Inside an upright laboratory refrigerator, five glass shelves must move up and down without tools. Design the part that carries them at each side wall.

The wall is plain polystyrene, because the liner's tool has no slides. It is free from 12 to 515 mm behind the cabinet's front, and from 39 mm below the lowest ledge to 1,360 mm above it, with 15 mm corner radii. Beside the fan housing only 21 mm is free off the wall.

The glass is 4 mm thick and its edge runs 8.7 mm off the wall. A meltwater tray takes the lowest ledge. The shelves start 32 mm above it and 256 mm apart, for bottles 225 mm tall. A shelf weighs 2.2 kg and bears 392 N, so each side carries 207 N.

Staff wipe it with detergent or 70% ethanol. We need 6,000 a year, two per refrigerator.

The liner cannot be formed with ledges, so they come as a separate panel, thermoformed from 2.5 mm HIPS and bonded to the wall. Each 32 mm of sheet is drawn into 54 mm of rib and land, which leaves the modelled 1.5 mm on average, and less at the ribs' tips. A hollow tool fixes the face that the glass touches.

There are 36 ribs at 32 mm pitch. Eight steps make the 256 mm, which leaves 252 mm clear above the glass. Each rib stands 17 mm proud. Between its radii, 3 mm bears the glass. The 7 mm root radius ends just beyond the glass's edge and keeps the shelf central. Flanks with 1.5 degrees of draft and sloping ends let the panel leave its tool. Above the ribs is a plain pad 200 mm high.

Front and rear ends are alike, so one panel serves both sides.

Five shelves load the bond with 5 x 207 = 1,035 N. Over 35 lands of 2.1 x 496 mm that is 0.03 MPa in shear. Peeling at a loaded rib is still to be tested.

The model, in build123d:

```python
"""Rib panel. x = 0 is its middle, 264 mm behind the cabinet's front; y points up from the lowest ledge, z off the wall."""

from build123d import *

DRAFT = 1
RIB_PITCH = 32
RIBS = 36
RIB_H = 17
RIB_W = 16
RIB_T = 1.5
RIB_R = 7
RIB_PANEL_Y = (16, 512)
PAD_H = 200


def under(x, y, z):
    return Location((x, y, z), (180, 0, 0))


def span(xs, ys, zs):
    """The box between two x, two y and two z."""
    return Solid.make_box(*(abs(b - a) for a, b in (xs, ys, zs)), Plane((min(xs), min(ys), min(zs))))


def block(w, d, h, at=(0, 0, 0), r=0, draft=DRAFT):
    """A drafted block that stands on at and narrows away from it; a negative h hangs down."""
    with BuildPart() as part:
        with BuildSketch():
            RectangleRounded(w, d, r) if r else Rectangle(w, d)
        extrude(amount=abs(h), taper=draft)
    return (Pos if h > 0 else under)(*at) * part.part


def rib_form(t, width):
    """A strip of the side wall with one rib, sunk by t."""
    x, y, high = (RIB_PANEL_Y[1] - RIB_PANEL_Y[0]) / 2, (width + RIB_PITCH - RIB_W) / 2, RIB_H - t
    end = x - 8 - t / 3
    with BuildPart() as form:
        with BuildSketch(Plane.XZ) as side:
            Polygon((-end, -t), (end, -t), (end - 22, high), (22 - end, high), align=None)
            fillet(side.vertices().group_by(Axis.Y)[-1], 20 - t)
        extrude(amount=width, both=True)
        add(block(2 * x, width + 0.35 - 2 * t, RIB_H + 1, (0, 0, -t), draft=1.5), mode=Mode.INTERSECT)
        fillet([e for e in form.edges() if e.center().Z > 1 and abs(e.center().Y) > 1], RIB_R - t)
        add(span((-x, x), (-y, y), (-5, -t)))
        fillet(form.faces().filter_by(Plane.XY).sort_by(Axis.Z)[1].inner_wires()[0].edges(), RIB_R + t)
    return form.part


strip = lambda width: rib_form(0, width) - rib_form(RIB_T, width)

rib, pad = strip(RIB_W), strip(PAD_H)
with BuildPart() as wall:
    add([*[Pos(0, k * RIB_PITCH - RIB_W / 2) * rib for k in range(RIBS)], Pos(0, RIBS * RIB_PITCH - RIB_W + PAD_H / 2) * pad])

result = wall.part
```
